The soft working surface of a floor robot's sweeping roller lifts dirt from hard floors and rugs. Sizes are from the roller's axis.

- It sits on a rigid hexagonal core, 14 mm across flats and 163.5 mm long, and turns with it.
- The floor lies 20 mm below the axis. The module's weight rests on the sleeve with about 3 N.
- A fixed hood surrounds it at radius 21.5 mm. The guard below has a mouth for the blades, whose front and rear edges come to 21 mm from the axis.
- 1,500 rpm in one direction; 0.07 N m in use, 0.17 N m when jammed.
- Grit, hair and damp. Users cut hair off it with scissors.
- 100,000 a year.

Sixteen kilometres of roller a year, all of one section, call for extrusion and a saw. That rules out spiral blades: these run straight, and each meets the floor along its whole length at once, 150 times a second. The noise of that needs listening to.

TPE extrudes easily and bends over grit. Six blades reach radius 20, just to the floor, with 1.5 mm left to the hood and 1 mm to the edges of the guard's mouth; the stretch on the core takes up to 0.2 mm of each. Each is about 2.3 mm thick at the root and 1.4 mm at the tip, and leans back against the rotation, so it folds over an obstacle and does not dig in.

The bore is a hexagon of 13.65 mm, 2.5% under the core. The stretch holds the sleeve without glue, and the flats carry the torque. The core's corners lie under the blade roots. The wall is 2.6 mm at the middle of the flats and thinnest at the foot of each blade, close to a corner: 1.9 mm, which is enough for a stretch of 2.5%.

The part in FreeCAD (millimetres):

```python
"""Roller sleeve."""

import FreeCAD as App
import Part
from FreeCAD import Vector
from math import cos, radians, sin

STRETCH = 0.975
ROLLER_D = 40
ROLLER_HALF = 82.5
CORE_HEX = 14


def polar(radius, angle):
    return radius * cos(radians(angle)), radius * sin(radians(angle))


def hexagon(flats):
    return [polar(flats / 2 / cos(radians(30)), 60 * k) for k in range(6)]


def plate(points, start, end):
    corners = [Vector(x, y, start) for x, y in points]
    face = Part.Face(Part.makePolygon(corners + corners[:1]))
    return face.extrude(Vector(0, 0, end - start))


def sleeve_points():
    """Six swept-back blades on a round back."""
    blade = ((9.5, -22), (9.5, -7), (ROLLER_D / 2, 10), (ROLLER_D / 2, 14), (9.5, 8), (9.5, 23))
    return [polar(r, 60 * k + a) for k in range(6) for r, a in blade]


sleeve = plate(sleeve_points(), -ROLLER_HALF + 1.5, ROLLER_HALF)
core = plate(hexagon(CORE_HEX * STRETCH), -ROLLER_HALF + 1.5, ROLLER_HALF)

result = sleeve.cut(core)
Part.show(result)
```
